Under the decks of an underwater ROV, one cross member near the bow holds two pressure housings apart. Heights are from the ground, x from the centre line.
- Housings: both 100 mm across, axes at heights 260 and 150, x = 0.
- Decks: undersides at 238.
- Upper strap: two M5 screws come down through the decks at x = ±62. They are slackened at every service.
- Lower strap: two M5 screws from below at x = ±62, seldom undone. They carry at most half of a 6 kg housing, with three times its weight for shocks.
- One finished 6.5 mm thruster lead passes on each side at x = 78, height 218. It can't be threaded through a hole, and must not fall out; 30 mm washers on M5 screws are to hand.
- Free width: 220 mm, between two propellers' jets. Straps are 20 mm wide.
- Sea water; 12 a year.

Both tubes can share one piece if it is cut as a double cradle: 20 mm HDPE, 190 mm wide and 78 mm high, with a 50 mm radius above and below. Only 10 mm remains between the tubes. The screws therefore stand out at x = ±62, where the full height is left.

The upper screws are worked often, and would wear a plastic thread. They go into steel barrel nuts in 10 mm cross holes at height 217. The lower ones are tapped straight into the HDPE, 22 mm deep. The housing puts at most 45 N on each, but tightening puts on far more: about 500 N at 0.5 N m, which is ample for the strap. Over 20 mm of engaged thread, with half of its cylinder (157 mm²) in shear, both together give 3.5 MPa. HDPE yields in shear at about 14 MPa, so the threads hold if the screws are tightened to no more than that.

The leads are laid into 11 mm notches, open at the sides. A washer screwed on at height 206 covers each notch but for 2.5 mm, too narrow for the lead to escape.

Routing gives the whole outline in one setting; the edge holes follow in a jig.

CAD program (CadQuery, mm):

```python
"""Saddle."""

import cadquery as cq

DECK_Z = 238
FRAME_THREAD, FRAME_DRILL = 22, 26  # tapped and drilled depth of the holes in the plates' edges
CLEAR = {2: 2.4, 2.5: 2.9, 3: 3.4, 4: 4.5, 5: 5.5, 6: 6.6, 8: 9}
PITCH = {2: 0.4, 2.5: 0.45, 3: 0.5, 4: 0.7, 5: 0.8, 6: 1, 8: 1.25, 10: 1.5, 24: 1.5}
TUBE_D = 100
CAMERA_Z, BATTERY_Z = 260, 150
SADDLE_T = 20
SADDLE_Z = 160
SADDLE_HALF = 95
STRAP_X = 62
SADDLE_NUT = (5, 10, STRAP_X, 217)
LANE_X = 78
LANE_W = 11
SADDLE_LANE = 218
KEEPER_X = 90


def facing(at, way):
    """A place whose z points that way."""
    return cq.Plane(origin=at, normal=way).location


def drilled(d, depth, thread=None):
    """A blind hole that runs to -z, with the drill's point; a thread is drawn at its major diameter."""
    core = d - PITCH[d] if thread else d
    mouth = [(d / 2, 0), (d / 2, -thread), (core / 2, -thread)] if thread else [(d / 2, 0)]
    return (
        cq.Workplane("XZ")
        .polyline([(0, 0), *mouth, (core / 2, -depth), (0, -depth - 0.3 * core)])
        .close()
        .revolve(360, (0, 0, 0), (0, 1, 0))
        .val()
    )


def cradle(half, thick):
    """A cross member under the decks, flat: its y is the height. Both housings lie in it."""
    return (
        cq.Workplane("XY")
        .moveTo(0, (SADDLE_Z + DECK_Z) / 2)
        .rect(2 * half, DECK_Z - SADDLE_Z)
        .extrude(thick)
        .pushPoints([(0, CAMERA_Z), (0, BATTERY_Z)])
        .circle(TUBE_D / 2)
        .cutThruAll()
    )


def cradle_screws(thick):
    """The screws of a battery strap."""
    return [facing((s * STRAP_X, SADDLE_Z, thick / 2), (0, -1, 0)) for s in (-1, 1)]


SADDLE_KEEPERS = [facing((s * SADDLE_HALF, SADDLE_LANE + LANE_X - KEEPER_X, SADDLE_T / 2), (s, 0, 0)) for s in (-1, 1)]

# The fore thrusters' leads are laid in from the sides.
saddle = (
    cradle(SADDLE_HALF, SADDLE_T)
    .pushPoints([(s * SADDLE_HALF, SADDLE_LANE) for s in (-1, 1)])
    .slot2D(2 * (SADDLE_HALF - LANE_X) + LANE_W, LANE_W)
    .cutThruAll()
)

# The cross holes for a pair of barrel nuts, and their screws' holes from above.
size, nut_d, nut_x, nut_z = SADDLE_NUT
saddle = saddle.pushPoints([(s * nut_x, nut_z) for s in (-1, 1)]).circle(nut_d / 2).cutThruAll()
for s in (-1, 1):
    place = facing((s * nut_x, DECK_Z, SADDLE_T / 2), (0, 1, 0))
    saddle = saddle.cut(drilled(CLEAR[size], DECK_Z - nut_z + nut_d).moved(place))

for place in [*cradle_screws(SADDLE_T), *SADDLE_KEEPERS]:
    saddle = saddle.cut(drilled(5, FRAME_DRILL, FRAME_THREAD).moved(place))

result = saddle
```
